The outer half of each artificial finger is a plastic body about 13 mm wide and 12 mm high, and it needs a strong hinge at the middle joint; forty are wanted a year. With the joint's axis as zero, x toward the fingertip and y to the back, a 3 mm steel pin at zero is fixed in two cheeks 9.4 mm apart, and a coupling bar 2.6 mm thick, with an eye of 2.3 mm radius, pulls at (3.5, −5.5) on a 2 mm coiled pin that must stay put in this part. The joint bends about 100°. The plastic body starts at x = 3, and in the shortest finger it kinks at x = 19. A carried bag may load the body with 110 N, 20 mm from the joint.

The bag's moment is 110 × 0.02 = 2.2 N m, and the coupling bar balances it with about 370 N, at a lever of some 6 mm in a hooked finger. Plastic eyes of this size wouldn't last, so the hinge is milled from 7075 aluminium, and the plastic is glued on.

It is 9 mm wide, to turn between the cheeks with 0.2 mm on each side. A 3 mm slot from below lets the coupling bar in at the middle and leaves two 3 mm walls, so its pin is held on both sides. An 8 mm pin bears on 2.5 mm of each wall, with 370 / (2 × 5) = 37 MPa. That bore is 2 mm for the coiled pin's grip; the joint's is 3.03 mm and runs.

A tang 5 mm high reaches to x = 17, short of the kink, and gives the glue its area. At its root the bag bends it with about 35 MPa. Hollow curves lead from hub to tang and keep sharp corners out of metal and plastic alike.

CAD program (OpenSCAD, mm):

```openscad
// Finger lug.

$fn = 96;

ELBOW_PIN = [3.5, -5.5];
PIVOT_D = 3;
PIN_D = 2;
RUN = 0.03;
LUG_L = 17;
LUG_H = 5;
END_R = 5;
TONGUE_W = 9;
WISH_STEM = 2.6;
eps = 0.01;

// Direction from the centre of circle a to its tangent point on the way to circle b.
function out(a, b) =
    atan2(b.y - a.y, b.x - a.x) - acos((a.z - b.z) / norm([b.x - a.x, b.y - a.y]));

// The points where the belt lies on circle c, between circles a and b.
function wrap(a, c, b) =
    let (
        start = out(a, c),
        turn = (out(c, b) - start + 900) % 360 - 180,
        n = max(1, ceil($fn * abs(turn) / 360))
    )
    [for (k = [0:n])
        let (t = start + turn * k / n)
        [c.x + c.z * cos(t), c.y + c.z * sin(t)]];

// The face inside a belt that runs anticlockwise round circles [x, y, r]; r < 0 is a hollow.
module belt(circles) {
    n = len(circles);
    polygon([for (i = [0:n - 1])
        each wrap(circles[(i + n - 1) % n], circles[i], circles[(i + 1) % n])]);
}

// A rectangle about the x axis with round corners.
module bay(x0, x1, width, r) {
    translate([x0 + r, r - width / 2])
        offset(r = r)
            square([x1 - x0 - 2 * r, width - 2 * r]);
}

// A pin hole through a piece that lies flat about z = 0, with a chamfered mouth on top.
module across(c, width, d) {
    mouth = round(10 * (d + 0.4)) / 10;
    chamfer = (mouth - d) / 2;
    translate([c.x, c.y, 0]) {
        cylinder(d = d, h = width + 2 * eps, center = true);
        translate([0, 0, width / 2 - chamfer])
            cylinder(r1 = d / 2, r2 = mouth / 2 + eps, h = chamfer + eps);
    }
}

// Hub, eye for the coupling bar's pin, and tang.
module lug_outline() {
    end = LUG_L - 1;
    half = LUG_H / 2;
    r = 1.6;
    belt([
        [0.5, 1, END_R - 1],
        [ELBOW_PIN.x, ELBOW_PIN.y, 3],
        [8.5, -half - r, -r],
        [end, 1 - half, 1],
        [end, half - 1, 1],
        [5.5, half + r, -r]
    ]);
}

module lug() {
    difference() {
        linear_extrude(TONGUE_W, center = true)
            lug_outline();
        // slot for the coupling bar
        rotate([90, 0, 0])
            linear_extrude(10)
                bay(-8, 7.5, WISH_STEM + 0.4, 1.3);
        across([0, 0], TONGUE_W, PIVOT_D + RUN);
        across(ELBOW_PIN, TONGUE_W, PIN_D);
    }
}

lug();
```
